A bag gripper's aluminium deck is bolted under a robot's tool flange. This part centres the deck, so that a gripper can be changed without setting it up again.

- Flange: a recess 50 mm across and 6 mm deep in its flat face.
- Deck: 12 mm thick, lying flat against the flange, with a reamed hole of 20 mm on the same axis.
- Other parts clamp the deck and stop it from turning.
- If the clamping slips, the gripper and its load push sideways with up to 2.3 kN.
- Nothing may stand out below the deck, and the part must stay with the deck when the gripper comes off.
- Cement dust.
- Quantity: 200 a year.

Centring two bores of different size takes a stepped plug. The disc is 49.97 mm across, which slips into the 50 mm recess by hand. The stem is 20.04 mm and is pressed into the deck's hole, so the plug stays there when the gripper is taken off.

The disc is 5 mm high in a recess of 6, so the deck seats on the flange and not on the plug. The stem is 10 mm long and ends 2 mm inside the deck. If the clamping slips, 2.3 kN shears the stem with 2,300 / 315 = 7 MPa.

Both diameters are turned from C45 bar in one clamping, which keeps them concentric. Chamfers of about 1 mm lead each end in, and blackening adds no thickness that would upset the fits.

CAD program (build123d, mm):

```python
"""Tool spigot."""

import math
from collections import namedtuple
from build123d import *

WAYS = {"+X": (1, 0, 0), "-X": (-1, 0, 0), "+Y": (0, 1, 0), "-Y": (0, -1, 0), "+Z": (0, 0, 1), "-Z": (0, 0, -1)}
PITCH = {3: 0.5, 4: 0.7, 5: 0.8, 6: 1, 8: 1.25, 10: 1.5, 12: 1.75, 14: 2, 16: 2, 20: 2.5}
CLEARANCE = {3: 3.4, 4: 4.5, 5: 5.5, 6: 6.6, 8: 9, 10: 11, 12: 13.5, 16: 17.5, 20: 22}
STOCK = 3
LEAD = 0.8
Facing = namedtuple("Facing", "way level at d stock", defaults=[STOCK])
Seat = namedtuple("Seat", "way level at d depth lead", defaults=[LEAD])
Slot = namedtuple("Slot", "way level ends width depth lead", defaults=[0.5])
CENTRE = (0, 0)


def sign(way):
    return 1 if way[0] == "+" else -1


def spot(way, at, level):
    return Vector({"X": (level, *at), "Y": (at[0], level, at[1]), "Z": (*at, level)}[way[1]])


def mouth(way, at, level):
    return Plane(spot(way, at, level), x_dir=(0, 1, 0) if way[1] == "X" else (1, 0, 0), z_dir=WAYS[way]).location


def mouths(holes, lift=0):
    return [mouth(holes.way, at, holes.level + sign(holes.way) * lift) for at in holes.points]


FLANGE_RECESS = 50
RECESS_DEPTH = 6
PRESS = 0.04
FRAME_THICK = 12
SPIGOT_STEM = 20  # the spigot centres the frame in the flange's recess


def turned(profile):
    """A solid of revolution about Z from points (r, z)."""
    return Solid.revolve(Face(Wire.make_polygon([(r, 0, z) for r, z in profile])), 360, Axis.Z)


def belt(circles):
    """The outline that runs anticlockwise round circles (x, y, r); a negative r is a hollow curve."""
    pairs = list(zip(circles, circles[1:] + circles[:1]))
    heads = [math.atan2(b[1] - a[1], b[0] - a[0]) - math.asin((b[2] - a[2]) / math.dist(a[:2], b[:2])) for a, b in pairs]
    edges = []

    def on(c, head):
        return c[0] + c[2] * math.sin(head), c[1] - c[2] * math.cos(head)

    for k, (a, b) in enumerate(pairs):
        come, go = heads[k - 1], heads[k]
        turn = (go - come) % math.tau if a[2] > 0 else -((come - go) % math.tau)
        edges += [Edge.make_three_point_arc(on(a, come), on(a, come + turn / 2), on(a, go)), Edge.make_line(on(a, go), on(b, go))]
    return Face(Wire(edges))


def groove(ends, width):
    return belt([(*at, width / 2) for at in ends])


def hole_profile(holes):
    r, depth = holes.d / 2, holes.depth
    if holes.kind == "tap":
        core, end = r - PITCH[holes.d] / 2, depth + 2 * PITCH[holes.d]
        return [(0, STOCK), (r, STOCK), (r, -depth), (core, -depth), (core, -end), (0, -end)]
    if holes.kind == "ream":
        return [(0, STOCK), (r, STOCK), (r, -depth), (r - 0.15, -depth), (r - 0.15, -depth - 1), (0, -depth - 1)]
    if holes.kind == "sink":  # for ISO 10642 heads
        rim, r = 1.12 * holes.d + 0.1, CLEARANCE[holes.d] / 2
        return [(0, 1), (rim, 1), (rim, 0), (r, r - rim), (r, -depth), (0, -depth)]
    return [(0, STOCK), (r, STOCK), (r, -depth), (0, -depth - 0.6 * r * ("point" in holes.kind))]


def slot_outline(slot, lift=0, wider=0):
    """A slot's outline in the piece, that far above its mouth and that much wider all round."""
    a, b = (spot(slot.way, at, slot.level + sign(slot.way) * lift) for at in slot.ends)
    return Plane(a, x_dir=b - a, z_dir=WAYS[slot.way]) * groove([CENTRE, ((b - a).length, 0)], slot.width + 2 * wider)


def machine(*features):
    """Cuts facings, seats, slots and holes from the piece that is being built."""
    cutters = []
    for f in features:
        if isinstance(f, Facing):
            cutters.append(mouth(f.way, f.at, f.level) * Solid.make_cylinder(f.d / 2, f.stock + 1))
        elif isinstance(f, Seat):
            r = f.d / 2
            rim = [(r + f.lead, 0.5), (r + f.lead, 0), (r, -f.lead)] if f.lead else [(r, 0.5)]
            cutters.append(mouth(f.way, f.at, f.level) * turned([(0, 0.5), *rim, (r, -f.depth), (0, -f.depth)]))
        elif isinstance(f, Slot):
            levels = [(0.5, f.lead), (0, f.lead), (-f.lead, 0), (-f.depth, 0)]
            cutters.append(Solid.make_loft([slot_outline(f, z, wider).outer_wire() for z, wider in levels], ruled=True))
        else:
            cutter = turned(hole_profile(f))
            cutters += [place * cutter for place in mouths(f)]
    add(cutters, mode=Mode.SUBTRACT)


def revolved(profile, *features, coves=()):
    """coves: inside corners of the profile, each with its radius."""
    with BuildPart() as piece:
        with BuildSketch(Plane.XZ) as section:
            Polygon(*profile, align=None)
            for at, radius in coves:
                fillet(section.vertices().sort_by_distance(at)[0], radius)
        revolve(axis=Axis.Z)
        if features:
            machine(*features)
    return piece.part


SPIGOT_R, STEM_R = (FLANGE_RECESS - 0.03) / 2, (SPIGOT_STEM + PRESS) / 2
TOOL_SPIGOT = [(0, 2 - FRAME_THICK), (STEM_R - 0.8, 2 - FRAME_THICK), (STEM_R, 2.8 - FRAME_THICK), (STEM_R, 0), (SPIGOT_R, 0), (SPIGOT_R, RECESS_DEPTH - 2),
               (SPIGOT_R - 1, RECESS_DEPTH - 1), (0, RECESS_DEPTH - 1)]


def on(place, holes, lift=0):
    return [place * at for at in mouths(holes, lift)]


result = revolved(TOOL_SPIGOT)
```
